A small servo drives a robot's elbow by a toothed belt. Design the plate that holds the motor in the arm and lets a fitter tension the belt. Datum: the motor's shaft.

The motor has a 60 mm square flange, a 50 pilot 2.5 high, and four clearance holes for M4 on a 70 circle at 45°. Its screws come from the motor's side. It weighs 1.05 kg and hangs in a 63 mm square opening in an aluminium casting. Round the opening is a flat recess, 65 x 99 with 7 mm corners. In it are four M3 threads at ±16 across and ±40.5 along.

The belt runs within 15° of the long direction and pulls with up to 150 N. The motor must move 3 mm in all. Dry, under a cover. 30 a year.

The motor's screws come from behind, so the plate itself must hold their threads. That decides 4 mm stainless 304: an M4 gets a full diameter of strong thread, and no coating can clog it. The blank is laser-cut, then drilled and tapped.

It is 62 x 96 with 8 mm corners, which leaves 1.5 all round in the recess for the travel. The opening is 63 wide, so the plate bears on the casting only at its two ends, where the M3 screws are.

Their slots are 4 wide and 7 long, along the plate, and give the 3 mm of belt travel. With 1 kN in each screw and friction of 0.15, they hold 600 N against the belt's 150. The 50.4 bore centres the motor's pilot.

The part in CadQuery (millimetres):

```python
"""J3 motor plate. Carries a belt motor; it slides on its slots to tension the belt."""

import cadquery as cq

pcd, screw, pilot = 70, 4, 50
width, length = 62, 96
screws = (16, 40.5)
MOTOR_PLATE = 4
BELT_TAKE_UP = 3

plate = (
    cq.Workplane("XY")
    .box(width, length, MOTOR_PLATE, centered=(True, True, False))
    .edges("|Z")
    .fillet(8)
)
plate = plate.faces(">Z").workplane(origin=(0, 0, MOTOR_PLATE)).hole(pilot + 0.4)

# On a bolt circle
plate = (
    plate.faces(">Z")
    .workplane(origin=(0, 0, MOTOR_PLATE))
    .polarArray(pcd / 2, 45, 360, 4)
    .hole(screw)
)

# Round-ended slots along the plate's length
plate = (
    plate.faces(">Z")
    .workplane(origin=(0, 0, MOTOR_PLATE))
    .rarray(2 * screws[0], 2 * screws[1], 2, 2)
    .slot2D(4 + BELT_TAKE_UP, 4, 90)
    .cutThruAll()
)

result = plate
```
